Operators lean on a router's control console and strike its stop button, and its 1.5 mm steel floor needs stiffening where it overhangs the column beneath. From the middle of the column's front face, at the top of that floor, the column reaches 101 mm to each side, the console's side walls stand 192 mm to each side, and a cable opening in the floor begins 27 mm behind. Allow for 250 N from a hand at either side of the console, and leave at least half of the 71 mm under the lid free for cables that cross here; the yearly need is 60.

The floor bends most at the column's edge, so the stiffener must run over the column and out to both sides. A 380 mm length of 20 x 20 x 1.5 mm square tube does this and stops about 2 mm short of each side wall, so it drops in without fitting.

A hand at the rib's end has a lever of 190 - 101 = 89 mm. That makes 250 x 89 = 22 N·m, and with a section modulus of about 580 mm³ the stress is 38 MPa, far below what S235 bears.

The tube is 20 mm high, which leaves about 50 mm above it for cables. Centred over the column's front face, it also stays 17 mm clear of the cable opening.

S235 can be stitch welded to the console's floor and coated with it. Sawing to length is the only work on the part.

The model, in CadQuery:

```python
"""Console rib. Across the console's floor, over the column's front: it carries a hand that leans or strikes the stop button. The origin is the tube's middle, 10 mm above the floor's top."""

import cadquery as cq

SKIN = 1.5
CONSOLE_HALF = 194
CONSOLE_RIB = 20


def tube(plane, w, h, wall, length):
    """Cold-formed hollow section to EN 10219, about plane."""
    outer = cq.Workplane(plane).rect(w, h).extrude(length / 2, both=True).edges("|X").fillet(2 * wall)
    bore = (
        cq.Workplane(plane)
        .rect(w - 2 * wall, h - 2 * wall)
        .extrude(length / 2, both=True)
        .edges("|X")
        .fillet(wall)
    )
    return outer.cut(bore)


result = tube("YZ", CONSOLE_RIB, CONSOLE_RIB, SKIN, 2 * CONSOLE_HALF - 8)
```
